A prosthetic foot needs a springy heel that takes the wearer's weight at each heel strike. It bolts under a rigid foot plate. Distances run from the line between the two screws, along the plate's flat underside.

- Two M6 tapped holes, 19 mm apart across the foot.
- The flat ends 15 mm behind the screws and rounds upward with a 5 mm radius. A lip square to it stands 16 mm ahead of them.
- Ground contact: 82 mm behind the screws and about 15 mm below the flat.
- Load: 1,230 N at that contact, two million times.
- Room in the foot shell: 50 mm wide, to 95 mm behind the screws.
- As light as practical; rain and sweat.
- 1,500 a year.

The load bends the heel about the end of the flat: 1,230 N × 67 mm = 82 N m. A leaf 39 mm wide and 5 mm thick sees about 500 MPa there. Carbon and epoxy laminate bears roughly 1,200 MPa in bending and doesn't rust, so it suits two million strikes at low mass.

The moment falls to nothing at the contact, so the leaf thins from 5 mm to 2 mm. Thinning makes it softer, and the stress stays highest at the root. The root stays straight past the end of the flat, so the leaf can roll onto the rounded edge as it bends.

It is cured between matched dies, which give both curved faces, then trimmed. The front edge is straight and stands about half a millimetre from the lip. The play of the screws in their holes lets the leaf turn by 1.8 degrees, which moves its front corners by no more than that gap, so the lip doesn't square it. The gap is set even along the lip before the screws are tightened, and that squares the leaf on the plate. The rear corners have 12 mm radii. Two 6.6 mm holes, drilled square to the seat, pass the screws.

The part in FreeCAD (millimetres):

```python
"""Heel spring.

The part's origin lies 63.1 mm behind the line between the screws and 2 mm below the plate's flat underside, with x forward and z up, square to the flat.
The profile's heights and rows are in the foot's own axes, in which the screws stand at x = 33 and the flat falls by 4.5 degrees toward the front.
"""

import FreeCAD as App
import Part
from FreeCAD import Vector
from math import cos, radians, tan

TIP_LIFT = 1
HEEL_Z, HEEL_ANGLE = -37.2, 4.5
HEEL_FRONT, HEEL_ROOT_T, HEEL_SEAT_END, HEEL_FRONT_R = 48.5, 5, 14, 3
HEEL_ROWS = [(2, -37.9, 4.8), (-12, -38.6, 4.2), (-25, -40.2, 3.6), (-39, -43, 2.8), (-50, -45.7, 2.2), (-57, -45.5, 2)]
HEEL_REAR, HEEL_REAR_R, HEEL_HALF, HEEL_REAR_HALF = -54.5, 12, 19.5, 19
HEEL_SCREW_X = 33
HEEL_SCREW_Y = 9.5
HEEL_HOLE = 6.6
HEEL_DATUM = (-30, -2)  # the leaf's origin, the datum of its dies: along its seat, and square to it
FAR = 70


def heel_seat(x):
    """Height of the foot plate's underside, where the heel spring is bolted."""
    return HEEL_Z - x * tan(radians(HEEL_ANGLE))


HEEL_PLACE = App.Placement(Vector(0, 0, HEEL_Z), App.Rotation(Vector(0, 1, 0), HEEL_ANGLE)) * App.Placement(Vector(HEEL_DATUM[0], 0, HEEL_DATUM[1]), App.Rotation())
HEEL_SCREWS = [HEEL_PLACE.inverse().multVec(Vector(HEEL_SCREW_X, y, heel_seat(HEEL_SCREW_X))) for y in (-HEEL_SCREW_Y, HEEL_SCREW_Y)]


def heel_face(drop):
    """One face of the leaf: the root of its straight part along the seat, and its curve through the rows."""
    down = drop / cos(radians(HEEL_ANGLE))
    points = [Vector(HEEL_SEAT_END, 0, heel_seat(HEEL_SEAT_END) - down)]
    points += [Vector(x, 0, z - t * bool(drop)) for x, z, t in HEEL_ROWS]
    curve = Part.BSplineCurve()
    curve.interpolate(
        Points=points,
        InitialTangent=Vector(-1, 0, tan(radians(HEEL_ANGLE))),
        FinalTangent=points[-1] - points[-2] + Vector(0, 0, TIP_LIFT),
    )
    root = HEEL_SEAT_END + FAR
    return Vector(root, 0, heel_seat(root) - down), curve


def heel_strip():
    """The leaf's side profile, drawn in the foot's axes and extruded wider than the leaf."""
    top_root, top = heel_face(0)
    bottom_root, bottom = heel_face(HEEL_ROOT_T)
    edges = [top.toShape(), bottom.toShape(), Part.LineSegment(top.EndPoint, bottom.EndPoint).toShape()]
    edges += Part.makePolygon([top.StartPoint, top_root, bottom_root, bottom.StartPoint]).Edges
    profile = Part.Face(Part.Wire(Part.sortEdges(edges)[0]))
    strip = profile.extrude(Vector(0, FAR, 0)).fuse(profile.extrude(Vector(0, -FAR, 0))).removeSplitter()
    return strip.transformed(HEEL_PLACE.inverse().toMatrix())


def heel_plan():
    """The leaf's outline, extruded through its full height."""
    front, rear = HEEL_FRONT - HEEL_DATUM[0], HEEL_REAR - HEEL_DATUM[0]
    corners = [(front, HEEL_HALF), (rear, HEEL_REAR_HALF), (rear, -HEEL_REAR_HALF), (front, -HEEL_HALF), (front, HEEL_HALF)]
    outline = Part.makePolygon([Vector(x, y, -FAR) for x, y in corners])
    plan = Part.Face(outline).extrude(Vector(0, 0, 2 * FAR))
    for x, radius in ((rear, HEEL_REAR_R), (front, HEEL_FRONT_R)):
        upright = [e for e in plan.Edges if abs(e.CenterOfMass.z) < 1e-3 and abs(e.CenterOfMass.x - x) < 1e-3]
        plan = plan.makeFillet(radius, upright)
    return plan


leaf = heel_plan().common(heel_strip())
for screw in HEEL_SCREWS:
    leaf = leaf.cut(Part.makeCylinder(HEEL_HOLE / 2, FAR, screw - Vector(0, 0, FAR / 2)))

result = leaf
Part.show(result)
```
